A drone's 10 litre spray tank is filled through a wide neck, many times a day and with gloves on. The neck needs a cap.

- Neck: outside thread 90 mm x 2 mm pitch, which runs 12 mm down from the mouth, bore 78 mm. Its mouth is the datum, and a welded flange begins 22 mm below it.
- Seal: a flat rubber ring, 89.4 mm outside, 5 mm wide and 2 mm thick, lies on the mouth and should be squeezed to 1.6 mm.
- Vent: air enters through a bought rubber valve in the middle, which snaps into a 6 mm hole in a wall 2.5 mm thick.
- The cap must not leak when the aircraft tilts or lands hard.
- Contact with pesticides, fertiliser and sunlight.
- 2,000 a year.

Pesticides decide the material: polypropylene stands them and moulds cheaply. Sunlight makes the plain grade brittle, and a brittle cap cracks and leaks, so it must be a black, UV-stabilised one.

The skirt reaches 12 mm down the neck, well above the flange. That gives about five turns of thread, enough to hold without making every filling slow. The seal's seat lies 1.6 mm above the mouth, where the ring has its intended squeeze. Inside the ring the top is recessed by a further 0.5 mm.

The top is 2.5 mm thick, as the vent valve needs, with the 6 mm hole in its middle. Sixteen round ribs stand on the skirt and bring the cap to 98 mm across, so a wet glove can turn it.

The cap is injection moulded with a plain core, and the thread is cut on a lathe afterwards. At 2,000 a year that spares a mould with an unscrewing core. The ribs have 2 degrees of draft and run along the mould's opening.

The model, in FreeCAD:

```python
"""Filler cap."""

import math
import FreeCAD as App
import Part
from FreeCAD import Vector

THREAD_LEAD_IN = 0.5
FILLER_D = 90
CAP_GRIP = 12
CAP_SEAL = 1.6


def lean(length, angle):
    return length * math.tan(math.radians(angle))


def turned(profile):
    """Revolves a profile of (radius, height) about the z axis."""
    points = [Vector(x, 0, z) for x, z in profile]
    section = Part.Face(Part.makePolygon(points + points[:1]))
    return section.revolve(Vector(0, 0, 0), Vector(0, 0, 1), 360)


def screw_cap(d, ribs):
    """A ribbed cap over a neck that ends at z = 0, with room for a flat seal"""
    r = d / 2
    body = turned([(r + THREAD_LEAD_IN, -CAP_GRIP), (r + 3, -CAP_GRIP), (r + 2.4, CAP_SEAL + 2), (r + 1.4, CAP_SEAL + 3), (0, CAP_SEAL + 3),
                   (0, CAP_SEAL + 0.5), (r - 5.7, CAP_SEAL + 0.5), (r - 5.4, CAP_SEAL), (r, CAP_SEAL), (r, THREAD_LEAD_IN - CAP_GRIP)])
    height = CAP_GRIP + CAP_SEAL + 1
    rib = Part.makeCone(1.6, 1.6 - lean(height, 2), height, Vector(r + 2.4, 0, -CAP_GRIP))
    return body.multiFuse([rib.rotated(Vector(0, 0, 0), Vector(0, 0, 1), i * 360 / ribs) for i in range(ribs)]).removeSplitter()


cap = screw_cap(FILLER_D, 16)
cap = cap.cut(Part.makeCylinder(3, 10))

result = cap
Part.show(result)
```
